When a linear carriage is taken out of its rail, the guide balls would fall out of its open side. This part keeps them in, and must touch nothing while the carriage runs.

Datum: the middle of a row of 4 mm balls; x points outward into the rail.
- The rail leaves a slot 1.2 mm high at the balls' mid-height, out to x = 3.1.
- The carriage's end caps have outer faces 67 mm apart. Each has a groove in that face, 0.9 mm wide and 0.8 mm deep. It runs inward at the row's height to x = −2.3, then 2.5 mm down.
- Seals lie flat on those faces, so nothing may stand out of the grooves.
- It goes on last, over a filled row, and comes off again for repairs, without tools.
- Load: the weight of a few balls. 20,000 a year.

Only a wire fits between balls and rail. At 0.6 mm thick, with its middle at x = 2.55, it stands 0.25 mm off the balls and 0.25 mm off the bottom of the rail's slot, with 0.3 mm above and below. Off the rail, the balls move out by that 0.25 mm and stop.

It is bent from stainless 304 wire, which is springy and needs no coating against rust.

The straight run is 66.1 mm between the middles of its two legs. That puts each leg 0.45 mm below its cap's face, so the seal closes over it with 0.15 mm to spare. The legs run 4.85 mm inward and end in hooks 2.5 mm long that point down. The hooks snap into the caps and stop the wire from sliding out sideways or turning. All bends have the same 0.9 mm radius, so one bending tool makes them.

The part in FreeCAD (millimetres):

```python
"""Ball retainer. Spring wire outside a ball row; its hooks snap into the caps

x points outward, y along the row and z up. The origin is the middle of the straight run, 2.55 outward of
the ball row's middle. WIRE_X and WIRE_TIP_X count from the rail's middle, 20.3 inward of the row's.
"""

import math

import FreeCAD as App
import Part
from FreeCAD import Vector

WIRE_D, WIRE_X, WIRE_BEND_R, WIRE_TIP_X, WIRE_HOOK = 0.6, 22.85, 0.9, 18, 2.5
BODY_L = 51
CAP_T = 8
WIRE_SUNK = 0.45
CAP_END = BODY_L / 2 + CAP_T
WIRE_LEG_Y = CAP_END - WIRE_SUNK


def wire_corners():
    leg = WIRE_TIP_X - WIRE_X
    return [Vector(leg, -WIRE_LEG_Y, -WIRE_HOOK), Vector(leg, -WIRE_LEG_Y, 0), Vector(0, -WIRE_LEG_Y, 0),
            Vector(0, WIRE_LEG_Y, 0), Vector(leg, WIRE_LEG_Y, 0), Vector(leg, WIRE_LEG_Y, -WIRE_HOOK)]


def rounded_path(points, radius):
    """Polyline with its right-angled corners rounded"""
    edges = []
    start = points[0]
    for before, corner, after in zip(points, points[1:], points[2:]):
        back = (before - corner).normalize()
        ahead = (after - corner).normalize()
        bend_start = corner + back * radius
        bend_middle = corner + (back + ahead) * (radius * (1 - math.sqrt(0.5)))
        bend_end = corner + ahead * radius
        edges.append(Part.LineSegment(start, bend_start).toShape())
        edges.append(Part.Arc(bend_start, bend_middle, bend_end).toShape())
        start = bend_end
    edges.append(Part.LineSegment(start, points[-1]).toShape())
    return Part.Wire(edges)


corners = wire_corners()
path = rounded_path(corners, WIRE_BEND_R)
profile = Part.Wire([Part.makeCircle(WIRE_D / 2, corners[0], Vector(0, 0, 1))])

result = path.makePipeShell([profile], True, False)
Part.show(result)
```
